- A hollow piston that shuttles helium through a heat store in a refrigerator. Its top is at room temperature, its bottom near 80 K.
- Datum: its lower face. It moves 24 mm, 72 times a minute, in a 70 mm bore.
- Heat store: copper screens, 54 mm across, from 28 to 100 mm; 500 g.
- Lid: screws in from the top with a 56 x 1.5 mm thread, 10 mm long, and seats at 110 mm.
- Seal: a ring 4 mm wide over a rubber ring on a 62.6 mm seat, directly under the lid.
- Below hangs a smaller piston. Its 21.6 mm neck reaches up to 15 mm and is held by a 6 x 40 mm cross pin at 8 mm, which must come out for service. Pull: up to 140 N.
- Gas leaving the store must sweep the cylinder's lowest 28 mm, where the cooling is taken off.
- Heat leak down the body: under 2 W.

The heat leak picks the material. A 1 mm steel shell would pass about 7 W; this phenolic body, with walls of 7.8 mm, passes 1515e-6 × 0.3 × 220 / 0.082 = 1.2 W. It is turned and threaded from rod.

The body is 69.6 mm across above 28 mm and 68.8 mm below. Under the screens a 46 mm chamber collects the gas. Four 4 mm holes lead it into an outside groove, and it runs down the 0.6 mm gap along the cooled wall.

The seal's groove is open at the top, so a whole ring drops in and the lid closes it.

A 22 mm socket, 16 mm deep, takes the lower piston's neck. The cross pin goes in from one side and is shut in by an M8 set screw. It bears on 9 mm at its far end, but on only 3.9 mm where the screw's hole begins: 70 / (6 × 3.9) = 3 MPa. A 3 mm hole opposite lets it be knocked out.

The model, in build123d:

```python
"""First displacer."""

from math import radians, tan
from build123d import *

PITCH = {3: 0.5, 4: 0.7, 5: 0.8, 6: 1, 8: 1.25}
SEAL_RING = (62.6, 2.5)
LEAD_ANGLE = 30
NECK_Z = 396
FLANGE_T = 13
SPIGOT_H = 5
STROKE = 24
END_GAP = 1
BORE_1 = 70
THROW = STROKE / 2
STATION_1_Z = 250
STATION_FLOOR = 12
FOOT_Z = NECK_Z + FLANGE_T
TUBE_1_Z = STATION_1_Z + STATION_FLOOR
DISP_1_Z = TUBE_1_Z + END_GAP + THROW
DISP_1_D = 69.6
SEAL_GROOVE = 4.2
CROWN_T = 6
CROWN_THREAD = (56, 1.5)
CROWN_L = 10
CROWN_Z = FOOT_Z - SPIGOT_H - END_GAP - THROW - CROWN_T
DISP_1_L = CROWN_Z - DISP_1_Z
PACK_1_D, PACK_1_Z, PLENUM_D, PLENUM_H, GAS_HOLE = 54, 28, 46, 6, 4
LINK_D = 22
LINK_DEPTH = 16
LINK_PIN = (6, 40)
LINK_PIN_Z = 8
KNOCK_OUT = 3
TAP_DEPTH = {4: 7.5, 5: 12, 6: 15}
DIAGONAL = range(45, 360, 90)
RIGHT = Rot(0, 90, 0)


def disc(d, z0, z1, mode=Mode.ADD):
    with Locations((0, 0, (z0 + z1) / 2)):
        Cylinder(d / 2, abs(z1 - z0), mode=mode)


def bore(d, z0, z1, at=((0, 0),)):
    with Locations(*at):
        disc(d, z0, z1, Mode.SUBTRACT)


def cross_hole(d, z, start, end, angles=(0,)):
    bore(d, start, end, [Pos(0, 0, z) * Rot(0, 0, a) * RIGHT for a in angles])


def tapped(d, z, at, depth=None):
    """Blind threads down from z, drilled two and a half pitches deeper."""
    depth = depth or TAP_DEPTH[d]
    bore(d, z - depth, z, at)
    bore(d - PITCH[d], z - depth - 2.5 * PITCH[d], z, at)


def turned(*points, mode=Mode.ADD):
    """Revolves a half section of (diameter, z) points."""
    with BuildSketch(Plane.XZ, mode=Mode.PRIVATE) as half:
        Polygon(*[(d / 2, z) for d, z in points], align=None)
    add(revolve(half.sketch, Axis.Z, mode=Mode.PRIVATE), mode=mode)


def lead_in(d, z, size=1, way=-1, angle=LEAD_ANGLE):
    root = z + way * size / tan(radians(angle))
    turned((0, z), (0, root), (d, root), (d + 2 * size, z), mode=Mode.SUBTRACT)


def groove(d, z0, z1):
    turned((d, z0), (d + 12, z0), (d + 12, z1), (d, z1), mode=Mode.SUBTRACT)


with BuildPart() as p:
    disc(DISP_1_D, PACK_1_Z, DISP_1_L)
    disc(BORE_1 - 1.2, 0, PACK_1_Z)  # the gas sweeps the heat station through this gap
    groove(BORE_1 - 4, PACK_1_Z - PLENUM_H, PACK_1_Z)
    groove(SEAL_RING[0], DISP_1_L - SEAL_GROOVE, DISP_1_L)
    bore(PACK_1_D, PACK_1_Z, DISP_1_L)
    bore(CROWN_THREAD[0], DISP_1_L - CROWN_L - 3, DISP_1_L)
    bore(PLENUM_D, PACK_1_Z - PLENUM_H, PACK_1_Z)
    bore(LINK_D, 0, LINK_DEPTH)
    cross_hole(GAS_HOLE, PACK_1_Z - PLENUM_H / 2, 0, BORE_1, DIAGONAL)
    cross_hole(LINK_PIN[0], LINK_PIN_Z, -LINK_PIN[1] / 2, BORE_1)
    cross_hole(KNOCK_OUT, LINK_PIN_Z, -BORE_1, 0)
    with Locations(Pos(0, 0, LINK_PIN_Z) * RIGHT):  # the pin lies between the drill's cone and a set screw
        lead_in(KNOCK_OUT, -LINK_PIN[1] / 2, (LINK_PIN[0] - KNOCK_OUT) / 2, angle=59)
        tapped(8, BORE_1 / 2, [(0, 0)], (BORE_1 - LINK_PIN[1]) / 2 + 2)

result = p.part
```
